- Carries one cam roller on a turret; eight per unit, 4,800 a year.
- Datum: the outer face of a hardened side plate, 12 mm across and 1 mm thick, on which the stud seats.
- Inward: the plate's 6 mm hole, then a 6 H7 blind hole to 10.5 mm below the datum. A set screw reaches the stud from the side, 6.5 mm below.
- Outward: needle cage 7 × 10 × 8 mm, running directly on the stud, and a roller of 13 mm outside, 10 mm bore and 8 mm length. They need 0.2 mm of end play and must not come off.
- The cam's drum passes 11 mm above the datum.
- The roller's load is 710 N, 4.1 mm above the datum, reversing within each step.
- Worn studs are drawn outward, with no access from behind.

Needles run straight on this stud, so its 7 mm neck must be hard, while reversed bending calls for a tough core. Case-hardened 16MnCr5 gives both. It is turned, hardened and ground.

The weakest section is the 6 mm shank where it leaves the turret, 5.1 mm from the load: 710 · 5.1 / 21.2 = 171 MPa. Endurance there is to be tested.

The shoulder from 7 to 6 mm clamps the side plate and fixes the neck's length at 8.2 mm, which gives the end play without fitting. The corner under the shoulder has a radius of 0.2 mm, since a sharp one invites a crack in reversed bending. On a plain hole this radius would hold the shoulder about 0.1 mm off the plate and add that to the end play, so the plate's designer is asked for a 0.25 mm chamfer round the hole, on the side facing the shoulder. That leaves the shoulder a seat 0.2 mm wide. An 11.5 mm head, 1.2 mm thick, covers the roller's bore and stops short of the drum.

The shank is 10 mm long and 0.02 mm oversize, for pressing in. A 3 mm wide groove takes the set screw, so the stud can't creep out. An M3 thread in the head takes a puller.

CAD program (CadQuery, mm):

```python
"""Stud. Its shoulder seats on the side plate, which sets the roller's end play; the thread in its head takes a puller."""

from math import radians, tan
import cadquery as cq

COARSE = {3: 0.5, 4: 0.7, 5: 0.8, 8: 1.25}  # ISO 261 pitches
TIGHT = 0.02
BREAK = 0.5
ROLLER_W = 8
ROLLER_PLAY = 0.1
RACE_D, STUD_D, STUD_SHANK, STUD_HEAD_D, STUD_HEAD = 7, 6, 10, 11.5, 1.2  # the shank is H7/r6
STUD_GROOVE_D = 5.2
STUD_GROOVE_W = 3
STUD_GROOVE_AT = 6.5
PULLER_M = 3
PULLER_THREAD = 5


def turned(*corners):
    """Round piece about Z from the (diameter, z) corners of its half section."""
    return (
        cq.Workplane("XZ")
        .polyline([(d / 2, z) for d, z in corners])
        .close()
        .revolve(360, (0, 0, 0), (0, 1, 0))
    )


def drill_depth(m, depth):
    return depth + 2 * COARSE[m]


def tapped(m, depth):
    """Blind tapped hole down from z = 0, with the point of a 140 degree drill."""
    d = m - COARSE[m]
    bottom = -drill_depth(m, depth)
    return turned(
        (0, 0),
        (m, 0),
        (m, -depth),
        (d, -depth),
        (d, bottom),
        (0, bottom - d / 2 * tan(radians(20))),
    )


STUD_NECK = ROLLER_W + 2 * ROLLER_PLAY
STUD_TOP = STUD_NECK + STUD_HEAD
SHANK_D = STUD_D + TIGHT
HEAD_BREAK = 0.3
SHOULDER_R = 0.2  # the side plate's hole needs a 0.25 mm chamfer to clear it

stud = turned(
    (0, -STUD_SHANK),
    (SHANK_D - 2 * BREAK, -STUD_SHANK),
    (SHANK_D, -STUD_SHANK + BREAK),
    (SHANK_D, 0),
    (RACE_D, 0),
    (RACE_D, STUD_NECK),
    (STUD_HEAD_D, STUD_NECK),
    (STUD_HEAD_D, STUD_TOP - HEAD_BREAK),
    (STUD_HEAD_D - 2 * HEAD_BREAK, STUD_TOP),
    (0, STUD_TOP),
)

# the corner between the race and the head
stud = (
    stud.edges("%CIRCLE")
    .filter(lambda e: abs(e.Center().z - STUD_NECK) < 1e-3 and abs(e.radius() - RACE_D / 2) < 1e-3)
    .fillet(BREAK)
)

# the corner between the shank and the shoulder
stud = (
    stud.edges("%CIRCLE")
    .filter(lambda e: abs(e.Center().z) < 1e-3 and abs(e.radius() - SHANK_D / 2) < 1e-3)
    .fillet(SHOULDER_R)
)

groove = turned(
    (STUD_D + 1, -STUD_GROOVE_AT - STUD_GROOVE_W / 2),
    (STUD_D + 1, -STUD_GROOVE_AT + STUD_GROOVE_W / 2),
    (STUD_GROOVE_D, -STUD_GROOVE_AT + STUD_GROOVE_W / 2),
    (STUD_GROOVE_D, -STUD_GROOVE_AT - STUD_GROOVE_W / 2),
)

result = stud.cut(groove).cut(tapped(PULLER_M, PULLER_THREAD).translate((0, 0, STUD_TOP)))
```
